The two halves of a pair of thinning scissors turn on this screw, which also sets their tension. All depths are below the underside of its head.

One half turns on it in a 3.1 mm bore, from 0.48 to 2.18 mm. The other has an M3 x 0.35 thread from 2.58 to 5.48 mm, and the screw must not bottom against that half. Directly under the head lie a disc spring and a washer, 6 mm outside and 3.2 mm inside, in a 6.2 mm recess. A nylon pellet, 1.3 mm in diameter and 1.5 mm long, is to brake the thread.

Cutting loads the bore sideways with up to 200 N; the spring pulls with up to 23 N. Stylists turn the screw with a 0.8 x 4 mm flat screwdriver. The head may stand 2 mm high. It gets wet hair, alcohol and oil, and 600,000 strokes a year. We need 6,000 a year.

Wear on the journal and bending beside it settle this piece. It is turned in 420 stainless steel, hardened, ground and gold plated.

The journal is 3.05 mm in diameter and 2.3 mm long. It fills the bore and stops 0.27 mm short of the threaded half, so the spring sets the tension and nothing clamps solid. Below it is a relief of 2.5 mm diameter. There 200 N x 1.6 mm / 1.53 mm³ gives about 210 MPa, which hardened steel carries easily.

The thread ends at 5.4 mm, just inside the other half. A cross hole of 1.2 mm, 4 mm below the head, grips the 1.3 mm pellet; it stops at the axis, so the pellet fills it to the thread's crests.

The head is 5.8 mm across to enter the recess, and 1.4 mm high with a low dome. Its slot is 1 mm wide and 0.8 mm deep, and leaves 0.6 mm of head below it.

CAD program (CadQuery, mm):

```python
"""Pivot screw."""

import math

import cadquery as cq

HEAD_D = 5.8
SCREW_SLOT_W = 1
HEAD_H = 1.4
HEAD_DOME = 0.4
SCREW_SLOT_H = 0.8
SCREW_D = 3
SCREW_L = 5.4
JOURNAL_D = 3.05
JOURNAL_L = 2.3
SCREW_NECK_D, SCREW_NECK_L, CHAMFER = 2.5, 0.6, 0.3
PELLET_HOLE_D = 1.2
PELLET_L = 1.5
PELLET_Z = -4
CLEAR = 10  # how far a cut reaches past the metal
DOME_R = ((HEAD_D / 2) ** 2 + HEAD_DOME**2) / (2 * HEAD_DOME)
DOME_MID = math.asin(HEAD_D / 2 / DOME_R) / 2  # half the dome's angle from the axis to the rim


def threaded_end(d, length, neck_d, neck_from, neck_l):
    """Half section of a thread with its relief, from the shoulder down to the axis."""
    return [(neck_d / 2, -neck_from), (neck_d / 2, -neck_from - neck_l), (d / 2, -neck_from - neck_l),
            (d / 2, CHAMFER - length), (d / 2 - CHAMFER, -length), (0, -length)]


screw = (
    cq.Workplane("XZ")
    .moveTo(0, HEAD_H)
    .threePointArc(
        (DOME_R * math.sin(DOME_MID), HEAD_H - DOME_R * (1 - math.cos(DOME_MID))),
        (HEAD_D / 2, HEAD_H - HEAD_DOME),
    )
    .polyline(
        [(HEAD_D / 2, 0), (JOURNAL_D / 2, 0), (JOURNAL_D / 2, -JOURNAL_L),
         *threaded_end(SCREW_D, SCREW_L, SCREW_NECK_D, JOURNAL_L, SCREW_NECK_L)],
        includeCurrent=True,
    )
    .close()
    .revolve(360, (0, 0), (0, 1))
)

slot = cq.Workplane("XY", origin=(0, 0, HEAD_H)).box(2 * HEAD_D, SCREW_SLOT_W, 2 * SCREW_SLOT_H)
pellet_hole = (
    cq.Workplane("YZ", origin=(SCREW_D / 2 - PELLET_L, 0, PELLET_Z))
    .circle(PELLET_HOLE_D / 2)
    .extrude(CLEAR)
)

result = screw.cut(slot).cut(pellet_hole)
```
